One pin, two uses: it is the pivot of a robot's wheel arm, and it also holds the upper eye of the spring strut. Both sit in the same aluminium fork, 59 mm wide outside, with reamed 8 mm bores in both legs.

At the pivot the legs' inner faces are 44 mm apart. The arm turns on two PTFE-lined bushes with 8 mm bores, 7.5 long, their centres 36 mm apart. It rocks a few degrees all day, and a shock puts 1.4 kN on one bush. At the strut the eye is 42.3 mm wide and bears 1.2 kN.

Outside the legs there is 12 mm of room on the side away from the wheel, but only 6 mm towards the wheel. The pin goes in from one side, must stay put, and must come out again for service without damage. The underside of the robot gets wet. Four per robot: 12,000 a year.

The bushes want a hard, smooth shaft, and 12,000 a year suits heading from wire. So the pin is headed in 16MnCr5, grooved, case-hardened and ground to 7.97 mm, which slides into an 8 mm bore.

The head, 12 mm across and 2.5 high, stops it on the wheel's side, where room is short. On the other an E-clip snaps into a groove 6 mm in diameter and 0.75 wide, and comes off with a screwdriver. From head to groove it is 59.7 mm: 0.7 mm more than the fork, so the clip goes on even if the fork is a little wide. Another 2.5 mm of shank backs the clip.

The pivot is the harder case. From a bush's centre to the middle of the leg it is 7.7 mm, so 1.4 kN bends the pin with 10.8 N m. On 50 mm³ that is about 215 MPa, moderate for this steel's core. The groove lies outside the fork, where the pin carries no bending.

Bare steel can rust here; its ends need a film of grease, and so does its middle at the pivot, where the arm leaves about 26 mm of it open between the bushes.

CAD program (build123d, mm):

```python
"""Fork pin."""

from build123d import *

FORK_GAP = 43
FORK_T = 8
PIN_D = 8
PIN_PLAY = 0.03
PIN_HEAD = (12, 2.5)
CLIP_GROOVE = (6, 0.75)
FORK_W = FORK_GAP + 2 * FORK_T
END_PLAY = 0.7  # of the pin in the fork, whose outer faces stay as extruded
FORK_GRIP = FORK_W + END_PLAY
PIN_END = 2.5


def pin_profile(grip, d=PIN_D - PIN_PLAY):
    """Head and shank as (radius, z), without the groove."""
    (head, high), end = PIN_HEAD, -grip - CLIP_GROOVE[1] - PIN_END
    return [(0, high), (head / 2 - 0.5, high), (head / 2, high - 0.5), (head / 2, 0), (d / 2, 0), (d / 2, end + 0.6), (d / 2 - 0.6, end), (0, end)]


grip = FORK_GRIP

groove, wide = CLIP_GROOVE
with BuildPart() as pin:
    with BuildSketch(Plane.XZ):
        Polygon(*pin_profile(grip), align=None)
        with Locations((groove / 2, -grip)):
            Rectangle(PIN_D, wide, align=(Align.MIN, Align.MAX), mode=Mode.SUBTRACT)
    revolve(axis=Axis.Z)

result = pin.part
```
